Design the bracket that holds the top of an ankle strut behind a child's left calf, on the shin of a walking exoskeleton. It mounts on the flat inner face of the shin frame. Measured back from the ankle and knee axes and up from the floor, the frame has M6 screws at (10, 322), (10, 256) and (21, 289) mm and 6 mm dowels at (10, 306) and (10, 272). A pin's head, 18 mm across, stands 3 mm proud of the face at (36, 322) and must stay clear. The strut's ball centre lies 116 mm inboard of that face, 129 mm back and 282 mm up, on an M8 bolt that points rearward; a 15 mm spacer and half the 18 mm ball stand between bracket and centre. The strut pushes or pulls about vertically with 1,200 N, briefly 1,800. A calf of 60 mm radius, centred 107 mm inboard and level with the axes, must stay clear. Two a year.

The load hangs 116 mm to the side of its mounting, so the root is twisted more than it is bent. At 1,800 N the torque is 209 N·m. On a strip 62 mm high and 7.94 thick that is 3 × 209,000 / (62 × 7.94²) = 160 MPa of shear, equal to about 280 MPa in tension. S355 steel holds that; 5052 sheet of this thickness would yield.

One laser-cut blank with two 45° bends runs back along the frame, slants behind the calf and ends square to the bolt, with its rear face 105 mm back. The bends have a 15 mm inside radius.

The arm tapers toward the ball, where the moment is small, and a window in the slant saves weight. The bolt's hole is tapped M8 in the plate itself. The dowel holes are reamed together with the frame, so that the dowels take the shear. The seat stays unpainted.

CAD program (CadQuery, mm):

```python
"""Strut bracket left.

x runs back from the ankle and knee axes, and y is the height above the floor. The face at z = 7.94 sits on the frame, and the arm reaches inboard, toward -z.
"""

import math
import cadquery as cq

LEG_X = 210
ROLL_X = 62  # hip and ankle roll about lines through the child's own joints, one over the other, so that a sway leaves the child's leg its length
PLATE = 6.35
GAP = 50.8
HALF = GAP / 2 + PLATE
DOWEL_D = 6
DOWEL_SLIP = DOWEL_D + 0.03
BALL_W = 18
STRUT_Y = 129
STRUT_TOP = 282
STRUT_SPACERS, STEEL_T, STEEL_R, BRACKET_FLAT, BRACKET_ANGLE = (15, 8), 7.94, 15, 30, 45
KNEE_SCREWS = [(10, 322), (10, 256), (21, 289)]
KNEE_DOWELS = [(10, 306), (10, 272)]
CLEAR = {3: 3.4, 4: 4.5, 5: 5.5, 6: 6.6, 8: 9, 10: 11}


def tangent(a, ra, b, rb):
    """Ends of the line from circle a to circle b, with both circles on its left."""
    du, dv = b[0] - a[0], b[1] - a[1]
    out = math.atan2(dv, du) - math.acos((ra - rb) / math.hypot(du, dv))
    c, s = math.cos(out), math.sin(out)
    return (a[0] + ra * c, a[1] + ra * s), (b[0] + rb * c, b[1] + rb * s)


def k_factor(radius, t):
    return 0.38 if radius <= t else 0.43 if radius <= 3 * t else 0.5


def allowance(angle, radius, t):
    return math.radians(abs(angle)) * (radius + k_factor(radius, t) * t)


BRACKET_Y = STRUT_Y - BALL_W / 2 - STRUT_SPACERS[0]  # the rear face of the strut bracket

# u runs back along the shin plate, slants behind the child's calf toward the strut, and ends across it; v is the height.
run, outside, slant = allowance(BRACKET_ANGLE, STEEL_R, STEEL_T), STEEL_R + STEEL_T, math.radians(BRACKET_ANGLE)
between = (BRACKET_Y - BRACKET_FLAT - outside) / math.cos(slant)
first, second = BRACKET_FLAT + run / 2, BRACKET_FLAT + 1.5 * run + between
eye = second + run / 2 + LEG_X - HALF - outside - between * math.sin(slant) - ROLL_X

# The slot in the slanting part
front, rear = (first + 38, 278), (second - 30, 280)
low_front, low_rear = tangent(front, 11, rear, 7)
high_rear, high_front = tangent(rear, 7, front, 11)
slot = (
    cq.Workplane("XY")
    .moveTo(*low_front)
    .lineTo(*low_rear)
    .threePointArc((rear[0] + 7, rear[1]), high_rear)
    .lineTo(*high_front)
    .threePointArc((front[0] - 11, front[1]), low_front)
    .close()
    .extrude(STEEL_T)
)

# The flat blank
low_corner, high_corner = (first + 14, 246), (first + 14, 308)
low_eye = tangent(low_corner, 0, (eye, STRUT_TOP), 11)[1]
high_eye = tangent((eye, STRUT_TOP), 11, high_corner, 0)[0]
flat = (
    cq.Workplane("XY")
    .moveTo(-4, 246)
    .lineTo(*low_corner)
    .lineTo(*low_eye)
    .threePointArc((eye + 11, STRUT_TOP), high_eye)
    .lineTo(*high_corner)
    .lineTo(22, 308)
    .lineTo(22, 332)
    .lineTo(-4, 332)
    .close()
    .extrude(STEEL_T)
)
for u, v, r in [(-4, 246, 6), (*low_corner, 20), (*high_corner, 20), (22, 308, 4), (22, 332, 6), (-4, 332, 6)]:
    flat = flat.edges(cq.selectors.NearestToPointSelector((u, v, STEEL_T / 2))).fillet(r)
flat = (
    flat.cut(slot)
    .faces(">Z")
    .workplane(origin=(0, 0, 0))
    .pushPoints(KNEE_SCREWS)
    .hole(CLEAR[6])
    .pushPoints(KNEE_DOWELS)
    .hole(DOWEL_SLIP)
    .pushPoints([(eye, STRUT_TOP)])
    .hole(8)
)


def strip(a, b):
    """The blank between u = a and u = b."""
    return flat.intersect(cq.Workplane("XY").box(b - a, 1000, 100, centered=(False, True, True)).translate((a, 0, 0)))


def turn(start, angle):
    """A turn about the axis of the bend that begins at u = start."""
    return (
        cq.Location((start, 0, -STEEL_R))
        * cq.Location((0, 0, 0), (0, 1, 0), angle)
        * cq.Location((-start, 0, STEEL_R))
    )


def height(a, b, u):
    """The height at u of the edge through a and b."""
    return a[1] + (b[1] - a[1]) * (u - a[0]) / (b[0] - a[0])


start_1, start_2 = first - run / 2, second - run / 2
place_1 = turn(start_1, BRACKET_ANGLE) * cq.Location((-run, 0, 0))
place_2 = place_1 * turn(start_2, BRACKET_ANGLE) * cq.Location((-run, 0, 0))

# The first bend has a constant height
bend_1 = (
    cq.Workplane("YZ", origin=(start_1, 0, 0))
    .moveTo(246, 0)
    .lineTo(308, 0)
    .lineTo(308, STEEL_T)
    .lineTo(246, STEEL_T)
    .close()
    .revolve(BRACKET_ANGLE, (0, -STEEL_R), (1, -STEEL_R))
)

# The second bend tapers toward the eye
sections = []
for k in range(7):
    u = start_2 + run * k / 6
    v0, v1 = height(low_corner, low_eye, u), height(high_corner, high_eye, u)
    section = cq.Wire.makePolygon(
        [cq.Vector(start_2, v, z) for v, z in [(v0, 0), (v1, 0), (v1, STEEL_T), (v0, STEEL_T)]], close=True
    )
    sections.append(section.moved(place_1 * turn(start_2, BRACKET_ANGLE * k / 6)))
bend_2 = cq.Workplane(obj=cq.Solid.makeLoft(sections))

result = (
    strip(-100, start_1)
    .union(bend_1)
    .union(cq.Workplane(obj=strip(start_1 + run, start_2).val().moved(place_1)))
    .union(bend_2)
    .union(cq.Workplane(obj=strip(start_2 + run, eye + 100).val().moved(place_2)))
)
```
